Two pins carry the key's turn from a lock core to a driver disc, and one of them also pushes the cam above it. Heights are from the disc's upper face. The disc is 3.8 mm thick, with 2 mm through holes 3.5 mm either side of its axis. The cam starts at that face: one pin must stand about 2 mm above it, the other not at all. The core starts 4.1 mm below, and its two drive holes are 2.2 mm wide, 14 mm deep and 7 mm apart; on insertion they may lie 0.91 mm aside. With 1 N m on the key each pin takes 143 N from the core, and the upper end of one may take 286 N. One design should serve both places, in salt air: 40,000 a year.

One pin at two heights meets both tasks. Each is 2 mm thick and 16.5 mm long, with a 1.9 mm band of knurl, 2.08 mm across, that starts 12.8 mm from the tip. Pressed in with the knurl in the upper half of the disc, the pin stands 1.8 mm above it. Pressed 1.9 mm deeper, it ends 0.1 mm below the face, and its tip leads into the core.

The point narrows to 0.3 mm over 2.3 mm. It finds a hole up to 1.1 − 0.15 = 0.95 mm aside, which just covers the 0.91 mm; this wants a test.

At the cam, 286 N acting about 0.9 mm above the disc bends the pin to 286 × 0.9/0.785 = 330 MPa. It is therefore stainless 420, cold formed from wire, pointed and then hardened.

The part in CadQuery (millimetres):

```python
"""Prong, point down. Z = 0 is its tip; the disc's upper face lies at Z = 14.7 for the pin that pushes the cam, and at 16.6 for the other."""

import cadquery as cq

PRONG_D = 2
PRONG_LENGTH = 16.5
PRONG_EDGE = 0.2
POINT_D, POINT_LENGTH = 0.3, 2.3  # the points find a plug that the control key holds turned by 15 degrees
PRONG_UPS = [1.8, -0.1]
KNURL_D, KNURL_LENGTH = 2.08, 1.9
KNURL_Z = PRONG_LENGTH - PRONG_UPS[0] - KNURL_LENGTH

# A hardened, pointed pin, held in the driver by a band of straight knurl that is drawn at its crests
pin = (
    cq.Workplane("XZ")
    .polyline([
        (0, 0),
        (POINT_D / 2, 0),
        (PRONG_D / 2, POINT_LENGTH),
        (PRONG_D / 2, PRONG_LENGTH - PRONG_EDGE),
        (PRONG_D / 2 - PRONG_EDGE, PRONG_LENGTH),
        (0, PRONG_LENGTH),
    ])
    .close()
    .revolve(360, (0, 0, 0), (0, 1, 0))
)
knurl = cq.Workplane("XY").workplane(offset=KNURL_Z).circle(KNURL_D / 2).extrude(KNURL_LENGTH)

result = pin.union(knurl)
```
